In a mains leakage transformer, this part carries the flux through two coils with eyes of 40.5 x 26.5 mm and bodies 79 mm wide, which fill 59.5 mm along their common axis together with the magnetic shunts between them. Measured from the transformer's centre, a separate steel bar 120 mm long closes the magnetic circuit at y = -30 once the coils are on, and M4 bolts to the mounting rails pass at x = ±50, y = 40; the shunt on each side of the centre leg is 19.55 mm wide and needs 0.45 mm of total gap. The primary has 380 turns and sees up to 110 V at 50 Hz, indoors at 0 to 45 °C, and 500 of these parts are needed a year.

Finished coils must slide on from one end, so the core is an E, open toward the bar. It is a 26 mm stack of 0.5 mm M400-50A sheets, which keep eddy currents low. Stock EI 120 stampings fit these coils, so 500 a year need no press tool.

The 40 x 26 mm centre leg leaves 0.25 mm on each side in the coils' eyes. At high mains it works at 110 / (4.44 x 50 x 380 x 0.00104) = 1.25 T, below saturation. Its flux divides in two, so the outer legs and the back need only 20 mm to run at the same density.

Each window is 20 mm wide, which is the shunt plus its 0.45 mm gap, and 60 mm long, which leaves 0.5 mm for the coils. The 4.5 mm bolt holes sit in the back's outer corners, where the flux is already turning into the legs. Varnish, applied once the core is closed, binds the sheets against hum and protects them from rust.

The part in OpenSCAD (millimetres):

```openscad
// E core.

$fn = 96;

CLEAR = 4.5;  // clearance hole, M4
CORE_LEG = 40;
CORE_STACK = 26;
YOKE = CORE_LEG / 2;
WINDOW_W = CORE_LEG / 2;
WINDOW_L = 1.5 * CORE_LEG;
CORE_W = 2 * (CORE_LEG + WINDOW_W);
CORE_L = WINDOW_L + 2 * YOKE;
BOLT_X = (CORE_W - YOKE) / 2;
BOLT_Y = (CORE_L - YOKE) / 2;
eps = 0.01;

module core() {
    linear_extrude(CORE_STACK)
        difference() {
            translate([-CORE_W / 2, -WINDOW_L / 2])
                square([CORE_W, WINDOW_L + YOKE]);

            // windows, open at the front
            for (x = [-1, 1] * (CORE_LEG + WINDOW_W) / 2)
                translate([x - WINDOW_W / 2, -WINDOW_L / 2 - eps])
                    square([WINDOW_W, WINDOW_L + eps]);

            // bolt holes
            for (x = [-BOLT_X, BOLT_X])
                translate([x, BOLT_Y])
                    circle(d = CLEAR);
        }
}

core();
```
